Design the web that stiffens a 1 mm foam deck from below and passes rotor lift into the frame of a small hovering craft. Positions run from its middle, depths from the deck's underside.

- Rails with inner faces at ±251 mm, 2 mm thick, each have a mortise 4 mm high and 1.8 mm wide, centred 4.5 mm down.
- A second web, 1.5 mm thick, crosses at the middle at right angles and fills the upper 5 mm.
- Lift members above are glued to the top edge at ±130 and ±230 mm. Together they pull up with 0.86 N on each side, centred at ±181 mm.
- Round ducts reach 8 mm down on both sides and leave a passage 5.1 mm wide at ±176 mm.

One is needed. Mass matters more than anything else.

The passage between the ducts calls for a thin, upright web. It is laser-cut from 1.5 mm cedar, which leaves 1.8 mm to the duct on each side. With a straight top edge, it supports the foam along its whole length.

It is 10 mm deep over the middle 120 mm and tapers to 6 mm at the rails, where the moment fades. The crossing notch is 1.8 mm wide and opens upward. It leaves the lower 5 mm, the weakest section: 0.86 N x 70 mm = 60 N mm on 6.25 mm³ is 9.6 MPa, modest for cedar.

Each end has a tenon 3 mm high and 2 mm long, which finishes flush with the rail's far face. The web's shoulders butt on the rails and set their spacing at 502 mm while the glue cures.

The part in build123d (millimetres):

```python
"""Lower keel, drawn flat with y up. x = 0 is the craft's middle; y = 0 is the deck's top, 1 mm above its underside."""

from build123d import *

GLUE = 0.3  # play of a glued housing, which takes up the scatter of saw and laser
GRID = 502  # between the rails
RAIL_W = 2
OUTER_L = GRID + 2 * RAIL_W
KEEL_T, KEEL_H, KEEL_FLAT, KEEL_END_H, TENON_H = 1.5, 10, 60, 6, 3
PANEL = OUTER_L  # width of the foam deck, and the web's length over its tenons
PANEL_T = 1


def mirrored(half):
    """An outline from its +x half."""
    return half + [(-x, y) for x, y in half[::-1]]


FROM_ABOVE = (Align.CENTER, Align.MIN)
opening = FROM_ABOVE

end_z = -PANEL_T - KEEL_END_H
with BuildPart() as web:
    with BuildSketch():
        Polygon(*mirrored([(KEEL_FLAT, -PANEL_T - KEEL_H), (GRID / 2, end_z), (PANEL / 2, end_z), (PANEL / 2, end_z + TENON_H),
                           (GRID / 2, end_z + TENON_H), (GRID / 2, -PANEL_T)]), align=None)
        with Locations((0, -PANEL_T - KEEL_H / 2)):
            Rectangle(KEEL_T + GLUE, KEEL_H, align=opening, mode=Mode.SUBTRACT)
    extrude(amount=KEEL_T)

result = web.part
```
